Please close the underside of the robot's base. The base is an iron drum, open below across Ø700, with cables lying in it. Anything thicker than 1 mm must stay out (IP40).

The cover's seat is a milled face in a Ø746 recess, 19 mm above the floor. It has eight M6 threads on Ø726, evenly spaced, the first at 22.5° from the rear. Cover and screw heads must both stay clear of the floor. A fitter holds it up from below while the arm hangs from a hoist, so it should be light. It carries only its own weight. We need 300 a year, one for each arm.

A flat disc does the job, so it's laser-cut from 3 mm aluminium 5052-H32 with all its holes and needs no tool. At Ø744 it has 1 mm of play all round in the recess and laps the drum's rim by 22 mm.

It weighs 435,000 mm² × 3 mm × 2.68 g/cm³ = 3.5 kg; the same disc in steel would be about 10 kg, held overhead. Under its own weight the middle sags by about half a millimetre. Eight Ø6.6 holes take the M6 screws. With 6 mm heads, 10 mm remains to the floor.

The hoist alone doesn't make it safe to fit: the arm weighs 756 kg, and nobody may reach under it while it only hangs. So the cover is fitted with all four feet of the base on stands that bear the whole weight, and with the hoist left on so that the arm can't tip. The feet leave only 500 mm between them, too little for the disc to slide in flat, so it's laid on the floor between the stands before the arm is lowered onto them. The stands must keep outside the disc's Ø744, as the feet do by 23 mm, so that it can be lifted straight up.

CAD program (FreeCAD, mm):

```python
"""Bottom cover. z = 0 lies against the drum's seat; z points down to the floor, and x to the robot's rear.
Fit it only while the base's feet rest on stands, never under an arm that just hangs."""

import math
import FreeCAD as App
import Part
from FreeCAD import Vector

CLEARANCE = {3: 3.4, 4: 4.5, 5: 5.5, 6: 6.6, 8: 9, 10: 11, 12: 13.5, 16: 17.5}
BOTTOM_D, BOTTOM_THICK = 744, 3  # the cover under the drum
BOTTOM_SCREWS = (6, 726, 8, 22.5)  # m, pcd, count, start


def polar(r, angle):
    return r * math.cos(math.radians(angle)), r * math.sin(math.radians(angle))


def ring(pcd, count, start=0):
    return [polar(pcd / 2, start + 360 * k / count) for k in range(count)]


m, pcd, count, start = BOTTOM_SCREWS
cover = Part.makeCylinder(BOTTOM_D / 2, BOTTOM_THICK)
holes = [Part.makeCylinder(CLEARANCE[m] / 2, BOTTOM_THICK + 2, Vector(x, y, -1))
         for x, y in ring(pcd, count, start)]
cover = cover.cut(holes)

result = cover
Part.show(result)
```
